- Adhesive film, 95 mm wide and sticky side down, is rolled on to this part and cut there. It must cling during the cut, then peel off clean. One edge also stops the battery cell.
- x runs from that edge, away from the cell; y from the film's middle.
- Height: the top is set 0.5 mm above the cell. Cells go down to 11.5 mm thick, and a riser level with the cell's seat lies below, from x 2.5 to 32.5 mm.
- Bracket: supports it from x 32.5 to 67.5 mm, with M4 threads at x 43.5 and 61.5, y ±56 mm.
- Blade: 0.5 mm thick, drawn right across at x 9.15 or 21.15 mm, its point 4 mm below the top.
- Roller: 240 mm wide, presses with 55 N along the whole top. It comes to rest at x 62.5 or 74.5 mm and must still nip the film there.
- The charged cell must stay insulated. 60 a year.

Polyethylene suits the film: the adhesive clings to it enough to be cut, yet peels off. It also insulates the cell. The strip is milled from UHMW-PE, 76 x 130 x 12 mm.

The thinnest cell sets the thickness: 11.5 + 0.5 = 12 mm is all the height above the riser. The length keeps the roller on the strip at its further rest, 74.5 mm from the cell.

Two grooves, one for each blade position, run out at both ends so that the blade can pass. They are 8 mm wide and 5 mm deep, which leaves 1 mm below the point and 3.75 mm either side. The 7 mm under the second groove is the weakest place. With the roller at the cell's edge it sees 55 × 25.15 / (130 × 7² / 6) = 1.3 MPa.

The roller also crosses the four screws, so their 4 mm heads are sunk 5 mm. The wells lie 4.75 mm outside the film.

The model, in build123d:

```python
"""Cutting strip. The adhesive clings to polyethylene enough to be cut, and peels off it clean.

The solid's origin is the middle of its underside, so the edge that stops the cell lies at x -38.
The places named _X below count from the middle of the machine.
"""

from types import SimpleNamespace as Sizes
from build123d import *

CLEAR = {2: 2.4, 3: 3.4, 4: 4.5, 5: 5.5, 6: 6.6}
SINK = {3: 6, 4: 7.5, 5: 9.5}
SLIDE_PLAY = 0.1
CROSS = Sizes(length=370, w=15, h=10, waist=12.6, pitch=40, holes=9, screw=3, sink=4.5, top=16, gap=4,
              wide=32, over=42.1, steel=26.7, seal=1.5, along=20, across=25, deep=4, ties=(13, 12.8))  # miniature 15 profile rail
HOME_PITCH = 12
LAMINATE_R = 1.5
RISER_X, RISER_L = -88, 30
STRIP_X, STRIP_L, STRIP_W, STRIP_T, STRIP_SINK = -67.5, 76, 130, 12, 5  # its edge is the cell's stop along x
GROOVE_W, GROOVE_DEEP, GROOVE_COUNT = 8, 5, 2  # one for each place of the blade: a short or a long tail of film
STRIP_SCREW_XS, STRIP_SCREW_Y = (11, 29), 56  # outside the film
BRACKET_X = RISER_X + RISER_L / 2
BRIDGE_X = -43
BLOCK_REACH = 22
BAR_T = 12
BAR_X = BRIDGE_X - BLOCK_REACH - BAR_T  # the face that carries the blade's rail
SLIDE_T = 3
BLADE_T = 0.5
HOLDER_X = BAR_X - CROSS.top
SIDES = (-1, 1)
BRACKET_TAPS = [(x, 0, s * STRIP_SCREW_Y) for s in SIDES for x in STRIP_SCREW_XS]
STRIP_HOLES = [(BRACKET_X + x - STRIP_X, y) for x, _, y in BRACKET_TAPS]
GROOVES = [(HOLDER_X - SLIDE_PLAY - SLIDE_T - BLADE_T / 2 + i * HOME_PITCH - STRIP_X, 0) for i in range(GROOVE_COUNT)]
UNDER = (Align.CENTER, Align.CENTER, Align.MAX)


def on_top(z, points):
    return Locations(*[(x, y, z) for x, y in points])


def sunk(m, depth):
    CounterBoreHole(CLEAR[m] / 2, SINK[m] / 2, depth)


def slab(length, width, thickness, corner):
    with BuildPart() as plate:
        with BuildSketch():
            RectangleRounded(length, width, corner)
        extrude(amount=thickness)
    return plate.part


with BuildPart() as strip:
    add(slab(STRIP_L, STRIP_W, STRIP_T, LAMINATE_R))
    with on_top(STRIP_T, STRIP_HOLES):
        sunk(4, STRIP_SINK)
    with on_top(STRIP_T, GROOVES):
        Box(GROOVE_W, STRIP_W, GROOVE_DEEP, align=UNDER, mode=Mode.SUBTRACT)

result = strip.part
```
